This is one of the two load-bearing sides of a column that rides up and down with a robot arm on top. Positions are given from the column's axis (x) and the plate's lower edge (z), in mm.

1. Inner face, guide blocks: M5 threads at x −51 and −19, z 42, 78, 222 and 258.
2. Inner face, lifting bracket: M8 threads at x 40 and 82, z 12.5.
3. Top edge at z 708: the arm's plate, held by M8 screws at x −70, 0 and 70, 7.5 outside the inner face.
4. Outer face: sheet covers lie flat on it, held by M5 screws at x ±12, z 60 and 414.25, and at x ±34 and ±74, z 296.8 and 651. The two at x 34 and 74, z 651, also hold a cable chain's bracket, 3 thick, on the outside of the cover. Inside the covers there is 224 of width.
5. Load: 2,000 N of lift, and 225 Nm of tilt, in the plate's own plane or across it, as the arm turns.
6. 200 a year.

Flat bar of 6061, 200 × 15 mm, already has the width and thickness needed. It is sawn, milled to 708 mm, drilled and tapped.

Strength doesn't set the thickness: 225 Nm on a 15 × 200 mm section is 225,000 / 100,000 = 2.3 MPa before holes, and across the thickness, with the arm turned to the side, 225,000 / 7,500 = 30 MPa, where 6061-T6 yields at 240. The top edge does. An M8 thread in the middle of 15 mm leaves 3.5 mm of metal on each side. Those three threads are 18 mm deep, because they carry the arm in aluminium.

The covers lie flat on the outer face, so every screw head must sink into it. The M5 heads get counterbores 5.5 mm deep, which leave 9.5 mm under the head. The M8 heads get 8.5 mm, which leaves 6.5 mm.

The cover holes are tapped M5 right through, so they need no nuts inside a column that is closed once it is built.

The part in CadQuery (millimetres):

```python
"""Near plate.

x runs from the column's axis. y is the height above the floor with the column lowered, so the plate's lower edge is at y = 180. z runs from the inner face outward.
"""

import math
import cadquery as cq

PITCH = {2.5: 0.45, 3: 0.5, 4: 0.7, 5: 0.8, 6: 1, 8: 1.25, 10: 1.5, 12: 1.5, 16: 1.5, 18: 1, 20: 1.5}  # M12 to M20: fine pitches, not used here
CLEAR = {2.5: 2.9, 3: 3.4, 4: 4.5, 5: 5.5, 6: 6.6, 8: 9, 10: 11}
COUNTERBORE = {2.5: 5, 3: 6, 4: 8, 5: 10, 6: 11, 8: 14}
DECK = 696
COLUMN_Z = (180, 888)
MAST_X = -35
BLOCK_HOLES = (16, 18)
BLOCK_Z = (240, 420)
SIDE_PLATE = (200, 15)
TOP_SCREWS, COVER_SCREW = (-70, 0, 70), (12, 60)
COVER_L = (COLUMN_Z[1] - COLUMN_Z[0] - 0.5) / 2  # two covers, one above the other, 0.5 apart
COVER_Z = (COLUMN_Z[0], COLUMN_Z[1] - COVER_L)
NUT_BRACKET = (23, 100, 25)
NUT_SCREWS = (40, 82)
CHAIN_PITCH = 52
CHAIN_BEND = 36
CHAIN_ANGLES = [0] * 13 + [CHAIN_BEND * k for k in (1, 2, 3, 4)] + [180] * 12
CHAIN_RISE = sum(CHAIN_PITCH * math.sin(math.radians(a)) for a in CHAIN_ANGLES)
BRACKET_X = 54
BRACKET_SCREWS = (20, 25)
BRACKET_Z = DECK + CHAIN_RISE


def both(value):
    return (-value, value)


def grid(xs, ys):
    return [(x, y) for x in xs for y in ys]


def block_screws():
    """On a column plate, whose x and y are the column's x and z."""
    return grid([MAST_X + x for x in both(BLOCK_HOLES[0])], [y + dy for y in BLOCK_Z for dy in both(BLOCK_HOLES[1])])


def nut_bracket_screws():
    return grid(NUT_SCREWS, [COLUMN_Z[0] + NUT_BRACKET[2] / 2])


COVER_HOLES = [COVER_SCREW] + [(BRACKET_X + x, BRACKET_Z - BRACKET_SCREWS[1] - COVER_Z[1]) for x in both(BRACKET_SCREWS[0])]


def make_near_plate():
    wide, t = SIDE_PLATE
    top = cq.Workplane("ZX", origin=(0, COLUMN_Z[1], t / 2))
    return (
        cq.Workplane("XY", origin=(0, COLUMN_Z[0], 0))
        .box(wide, COLUMN_Z[1] - COLUMN_Z[0], t, centered=(True, False, False))
        .faces(">Z")
        .workplane(origin=(0, 0, 0))
        .pushPoints(block_screws())
        .cboreHole(CLEAR[5], COUNTERBORE[5], 5.5)
        .pushPoints(nut_bracket_screws())
        .cboreHole(CLEAR[8], COUNTERBORE[8], 8.5)
        .pushPoints([(way * x, low + z) for low in COVER_Z for x, z in COVER_HOLES for way in both(1)])
        .hole(5)
        .copyWorkplane(top)
        .pushPoints([(0, x) for x in TOP_SCREWS])
        .cboreHole(round(8 - PITCH[8], 1), 8, 18, depth=18 + 3 * PITCH[8])
    )


result = make_near_plate()
```
